Low in each side wall of a minibus, behind the rear wheel, a member closes the frame between two posts and holds up the ends of the battery tray's cross beams.

Measured rearward from the front post's face, and up from the road:
- The posts' facing sides are 575 mm apart. Both posts are 40 mm thick across the bus and start at 320 mm high.
- Two cross beams, each 40 wide and 80 high, butt against the inner face, centred at 40 and 550 mm. They stand from 320 to 400 mm high.
- Each beam end brings 1.3 kN at rest; count 3 g.
- A bonded outer skin needs a flat backing, flush with the posts' outer faces.
- Posts and beams are weldable steel. Spray and salt.

Quantity: 100 a year.

Both loads act close to a post, so bending hardly matters: 3.9 kN about 40 mm from an end gives some 150 N m. The joints decide the section.

I choose 80 x 40 x 6 tube in S355, stood on edge. Its 80 mm height matches the beams. Between its rounded corners it offers 62 mm of flat face, so each beam gets two upright welds of that length. With a 4 mm throat they carry 3.9 kN at about 8 MPa. The bending stress in the tube is below 10 MPa.

The 40 mm width equals the posts' thickness, which puts the outer face flush for the skin's adhesive. The tube is sawn square at both ends to 575 mm, welded between the posts, and painted with the frame. It has no holes that would let spray inside.

The model, in OpenSCAD:

```openscad
// Rear sill. z runs rearward from the front post's face; x points up from the tube's middle, 360 mm above the road.

$fn = 96;

FLAT = [80, 40, 6];
TUBE_CORNER = 1.5;
PILLAR_D = 3095;
PILLAR_PITCH = 940;
PILLAR_G = PILLAR_D + 3 * PILLAR_PITCH;
ARCH_POST_Y = 5280;

module oblong(w, h, r) {
    offset(r = r)
        square([w - 2 * r, h - 2 * r], center = true);
}

module tube_section(w, h, wall) {
    r = TUBE_CORNER * wall;
    difference() {
        oblong(w, h, r);
        oblong(w - 2 * wall, h - 2 * wall, r - wall);
    }
}

section = FLAT;
length = PILLAR_G - ARCH_POST_Y - 60;

linear_extrude(height = length)
    tube_section(section[0], section[1], section[2]);
```
